An optical read head travels over a tape scale on a stone guide. This piece hangs it from the slide above. Heights are from the stone; lengths are from the head's middle, along the travel.

- Slide: flat underside 23 mm high. Two M4 screws come down through it, 16 mm to each side of the middle, on a line 19.5 mm beside the scale's centre line. They reach 10 mm below the underside.
- Read head: 44 mm long and 27 mm wide, centred over the scale, from 1 to 17 mm high. Two M3 screws pass through its width, 9 mm to each side of the middle and 11 mm high, and stick out by 8 mm.
- Load: the 45 g head, accelerated at up to 5 m/s², and the pull of its thin cable. The head must not shift by a micrometre.
- Nothing else may come within 2 mm of the stone.
- 240 a year, at 20 °C.

Stiffness matters here, not strength: the head's inertia is only 0.045 x 5 = 0.225 N. A solid block with two flat faces at a right angle gives short, direct contact to slide and head, with no bend to spring. It is milled from 6061 plate.

The block is 44 mm long, like the head, so the flank of the head is supported over its whole length, all but the lowest 2 mm of its height. It is 12 mm thick, which puts the M4 screws in its middle and gives the M3 screws a thread right through. It reaches from the slide's underside at 23 mm down to 3 mm, clear of the stone.

The M4 threads are blind, 12 mm deep for 10 mm of screw. They end near the height of the M3 threads, but the two pairs are offset by 7 mm along the block, so 3.5 mm of metal stays between them.

The model, in CadQuery:

```python
"""Read head block."""

import math
import cadquery as cq

BOTH = (-1, 1)
PAD_ROOM = 23  # from the stone to the slide's underside
DECK_T = 25
READER_L = 44
READER_W = 27
PITCH = {2: 0.4, 3: 0.5, 4: 0.7, 5: 0.8, 6: 1, 8: 1.25, 10: 1.5, 12: 1.75, 16: 2}


def blind_thread(d, depth):
    """A blind threaded hole down from the origin, ending in the drill's point."""
    drill = round(d - PITCH[d] + 0.01, 1)
    drilled = depth + math.ceil(2 * PITCH[d])
    tip = drill / 2 * math.tan(math.radians(90 - 140 / 2))
    return (
        cq.Workplane("XZ")
        .polyline([
            (0, 0),
            (d / 2, 0),
            (d / 2, -depth),
            (drill / 2, -depth),
            (drill / 2, -drilled),
            (0, -drilled - tip),
        ])
        .close()
        .revolve(360, (0, 0), (0, 1))
    )


READER_SCREWS = [(s * 9, 11) for s in BOTH]  # M3x35
READER_BLOCK_SCREWS = [(s * 16, READER_W / 2 + 6, PAD_ROOM) for s in BOTH]  # M4x30
READER_BLOCK_DEPTH = math.ceil(30 - (DECK_T - 5) + 1.5 * PITCH[4])

part = (
    cq.Workplane("XY")
    .box(READER_L, 12, PAD_ROOM - 3, centered=False)
    .translate((-READER_L / 2, READER_W / 2, 3))
)

reader_threads = (
    cq.Workplane("XZ", origin=(0, READER_W / 2, 0))
    .pushPoints(READER_SCREWS)
    .circle(3 / 2)
    .extrude(-12)
)
part = part.cut(reader_threads)

for at in READER_BLOCK_SCREWS:
    part = part.cut(blind_thread(4, READER_BLOCK_DEPTH).translate(at))

result = part
```
